- Carries the ball bearing of a belt pulley inside a robot's elbow, so that the belt's pull stays off the motor's shaft.
- Datum: the floor of a round seat in an aluminium wall, 26 mm across and 1.5 mm deep. In its middle is an M6 thread, 15 mm deep.
- Bearing: 12 x 28 x 8 mm, its middle 23 mm from the datum. The inner ring's shoulder is about 17 mm across.
- The pulley turns round the bearing; its near face is 17.5 mm from the datum, and its bore there is 28 mm.
- The belt is tensioned by shifting the pulley sideways by up to 0.6 mm either way, before the motor is fitted. Tools and screws reach it only from the pulley's side, along the axis, through the pulley's bore, which narrows to 11 mm.
- Belt pull: 150 N, square to the axis.
- Dry and closed in. 300 a year.

The post must slide, then lock from the front. I run one M6 screw right through it, in a 7.5 mm hole: that allows 0.75 mm of shift each way, and the foot has 1 mm of room in its seat. At 8 kN preload, friction of 0.1 holds 800 N against the belt's 150.

It is turned from 25 mm C45 bar in three steps. The foot is 24 mm across, for a broad stand on the soft wall, and ends at 15 mm, 2.5 mm short of the turning pulley. A 16 mm neck reaches into the pulley and touches only the bearing's inner ring. The 12 mm journal runs from 19 to 27 mm, the bearing's full width.

Bending hardly matters: 150 N acting 4 mm from the journal's root gives about 4 MPa. The thin spot is under the screw's 10 mm head. Its bearing face may be only 9.4 mm across, and the chamfered hole is 8.1 mm at its mouth. At 0.6 mm of shift the face overlaps the hole by only 0.05 mm on one side, and at the full 0.75 mm it falls 0.1 mm short there, so the post mustn't be shifted beyond the 0.6 mm asked for.

CAD program (CadQuery, mm):

```python
"""A4 pulley post."""

import cadquery as cq


def both(size, middle=0):
    return middle - size, middle + size


EDGE_BREAK = 0.3
PULLEY_W = 11
MOTOR_SHIFT, PULLEY_POST_D, PULLEY_POST_SEAT = 0.75, 24, (26, 1.5)
ARM_WALL_X = (14, 42)
BELT_X = {"A5": -39, "A4": -13}  # where each pulley's teeth begin
BEARINGS = {"6001": (12, 28, 8)}

PULLEY_POST_X, PULLEY_BEARING_Z = ARM_WALL_X[0] + PULLEY_POST_SEAT[1], both(BEARINGS["6001"][2] / 2, PULLEY_W / 2)
PULLEY_POST_SCREW = 6


def pulley_post(axis):
    """Its hole is wide, so that it shifts under its screw."""
    journal, _, width = BEARINGS["6001"]
    grip = PULLEY_POST_X - BELT_X[axis] - PULLEY_BEARING_Z[0]
    shoulder = grip - width
    return (
        cq.Workplane("XY")
        .circle(PULLEY_POST_D / 2).extrude(shoulder - 4)
        .edges("%CIRCLE").chamfer(EDGE_BREAK)
        .faces(">Z").workplane().circle(16 / 2).extrude(4)
        .faces(">Z").edges().chamfer(EDGE_BREAK)
        .faces(">Z").workplane().circle(journal / 2).extrude(width)
        .faces(">Z").edges().chamfer(EDGE_BREAK)
        .faces(">Z").workplane().hole(PULLEY_POST_SCREW + 2 * MOTOR_SHIFT)
        .edges("%CIRCLE").edges(cq.selectors.RadiusNthSelector(0)).chamfer(EDGE_BREAK)
    )


result = pulley_post("A4")
```
